- Last link of a robot arm: carries the user's gripper and turns with the sixth joint. 60 a year.
- Datum: tool face at z = 0, z toward the arm.
- Tool side: ISO 9409-1-50-4-M6. Four M6 on 50, centring diameter 63, recess 31.5 x 6, a 6 mm dowel.
- Arm side: the drive's output ring, at z = 23, is 36 in diameter, with six M3 threads on 24 and a 3 mm dowel at radius 14.5. The drive's fixed body, 56 in diameter, begins at z = 26. The wrist's end face is at z = 35, and a rubber seal in it presses its lip on the flange's end face, on a circle of about 60.
- An 8-pole M8 socket with a flange 10 in diameter faces sideways. Its lead comes down the drive's centre and is plugged in by hand from the tool side, then sealed off by a cap 2 thick.
- Load: 5 kg centred 100 beyond the face; 28 N m peak torque.

Nearly every feature is round about one axis, so the flange is turned from 6061-T6, 68 in diameter, and its hole patterns are milled.

On the tool side the standard fixes the sizes. The recess's bore runs on by 2 to a ledge that seats the cap, and beyond it a room 28 wide runs to z = 16, where the lead is looped and plugged. The M8 socket enters this room from the side at z = 12.5, midway between two M6 threads. On the plain round side of 68 its flange would touch along a line only and gape by 0.37 at its edges, which would leave the room open there. So the socket's hole has a spot face 11 wide and 0.6 deep, on which the flange bears all round. The bevel behind the centring diameter lies 0.5 down at the spot face's lower edge, so 0.6 keeps the face whole there too.

The output screws also go in through the recess, so their 6 mm spot faces open toward the tool. They clamp 6 mm of metal. With screws of class 10.9 or better, about 3.1 kN in each and a friction of 0.15, six at radius 12 hold 33 N m, against the 28 peak: a modest margin, so tightening must be controlled.

A skirt with a bore of 58 surrounds the fixed 56 body, 1 clear all round. It ends at z = 34.5, leaving 0.5 to the wrist. The wrist's seal bridges this gap and rubs on the skirt's end, so that face is turned smooth, and the chamfer of its bore stays within 59.

The part in FreeCAD (millimetres):

```python
"""Tool flange. Tool face on z = 0, to ISO 9409-1-50-4-M6."""

import math
import FreeCAD as App
import Part
from FreeCAD import Vector

FLANGE_L = 102
SEAM_6 = 67
GAP = 0.5  # at each turning seam
TOOL_D, TOOL_FACE_D, TOOL_PCD, TOOL_RECESS, TOOL_RECESS_DEEP, TOOL_THREAD_DEEP, TOOL_DOWEL_DEEP = 68, 63, 50, 31.5, 6, 10, 8  # ISO 9409-1-50-4-M6
TOOL_PILOT_L, TOOL_BEVEL = 6, 1.5  # the face's 63 is the standard's h8 centring diameter
TOOL_CAP_T, TOOL_ROOM_D, TOOL_ROOM_TOP = 2, 28, 16  # a cap in the recess closes the room in which the tool lead is plugged in
TOOL_SOCKET_Z = 12.5
TOOL_SOCKET_HOLE = 7
TOOL_SOCKET_DEEP = 9
TOOL_SOCKET_SPOT, TOOL_SOCKET_SPOT_DEEP = 11, 0.6  # a flat on the round side for the socket's flange of 10
LEAD_IN = 0.5
CUP_FLANGE = 3
PILOT = 2
SKIRT_PLAY = 1
DOWEL_DEEP = 4.5

# The sizes of one cartridge, with the heights of its stack
od, out_bolts, shield, spline, ring, output_d = 56, 6, 2, 6, 20, 36
out_pcd, out_bolt, grip, dowel, dowel_r, pass_d = 24, 3, 6, 3, 14.5, 14
pilot_z = CUP_FLANGE + shield + PILOT
ring_z = pilot_z + spline
ring_top = ring_z + ring
top = ring_top + PILOT + 1

CLEAR = {2.5: 2.9, 3: 3.4, 4: 4.5, 5: 5.5, 6: 6.6, 8: 9}  # clearance holes, ISO 273
COUNTERBORE = {3: 6, 4: 8, 5: 10}

X, Z = Vector(1, 0, 0), Vector(0, 0, 1)
sink = 24
reach = top - sink - GAP
high, ledge = FLANGE_L - SEAM_6 - GAP, TOOL_RECESS_DEEP + TOOL_CAP_T
face_z = high - reach


def polar(r, angle, z=0):
    return Vector(r * math.cos(math.radians(angle)), r * math.sin(math.radians(angle)), z)


def circle_of(pcd, count, z=0):
    """A bolt circle, with a gap between two bolts on +x."""
    return [polar(pcd / 2, (k + 0.5) * 360 / count, z) for k in range(count)]


def turned(points, base=0):
    """A turned shape about z, from the (diameter, height) pairs of its half section."""
    corners = [Vector(d / 2, 0, base + z) for d, z in points]
    return Part.Face(Part.makePolygon(corners + corners[:1])).revolve(Vector(0, 0, 0), Z, 360)


def rod(d, start, way, length):
    return Part.makeCylinder(d / 2, length, start, way)


def face_recess():
    """Skirt round the reducer, H7 pilot for its output ring, and the way for the cables."""
    skirt = od + 2 * SKIRT_PLAY
    return turned([(0, -grip - 2), (pass_d, -grip - 2), (pass_d, 0), (output_d, 0), (output_d, PILOT - LEAD_IN), (output_d + 2 * LEAD_IN, PILOT), (skirt, PILOT),
                   (skirt, reach - LEAD_IN), (skirt + 2 * LEAD_IN, reach), (skirt + 2 * LEAD_IN, reach + 1), (0, reach + 1)], face_z)


def face_holes(spot=1.5):
    """Holes and spot faces of the output screws, and the blind dowel hole."""
    holes = [rod(CLEAR[out_bolt], p, -Z, grip + 1) for p in circle_of(out_pcd, out_bolts, face_z)]
    spots = [rod(COUNTERBORE[out_bolt], p, -Z, spot) for p in circle_of(out_pcd, out_bolts, face_z - grip)]
    return holes + spots + [rod(dowel, Vector(dowel_r, 0, face_z), -Z, DOWEL_DEEP)]


TOOL_SOCKET_L = (TOOL_D - TOOL_ROOM_D) / 2

flange = turned([(0, TOOL_ROOM_TOP), (TOOL_ROOM_D, TOOL_ROOM_TOP), (TOOL_ROOM_D, ledge), (TOOL_RECESS, ledge), (TOOL_RECESS, LEAD_IN), (TOOL_RECESS + 2 * LEAD_IN, 0),
                 (TOOL_FACE_D - 2 * LEAD_IN, 0), (TOOL_FACE_D, LEAD_IN), (TOOL_FACE_D, TOOL_PILOT_L), (TOOL_D - 2 * TOOL_BEVEL, TOOL_PILOT_L),
                 (TOOL_D, TOOL_PILOT_L + TOOL_BEVEL), (TOOL_D, high), (0, high)])
flange = flange.cut(face_recess())
flange = flange.cut(face_holes(spot=TOOL_ROOM_TOP))
flange = flange.cut([rod(6, p, Z, TOOL_THREAD_DEEP) for p in circle_of(TOOL_PCD, 4)])
flange = flange.cut(rod(6, Vector(TOOL_PCD / 2, 0, 0), Z, TOOL_DOWEL_DEEP))
socket = Vector(-TOOL_D / 2, 0, TOOL_SOCKET_Z)
flange = flange.cut([rod(TOOL_SOCKET_HOLE, socket, X, TOOL_SOCKET_L + 1), rod(8, socket, X, TOOL_SOCKET_DEEP)])
flange = flange.cut(rod(TOOL_SOCKET_SPOT, socket - X, X, TOOL_SOCKET_SPOT_DEEP + 1))

result = flange.removeSplitter()
Part.show(result)
```
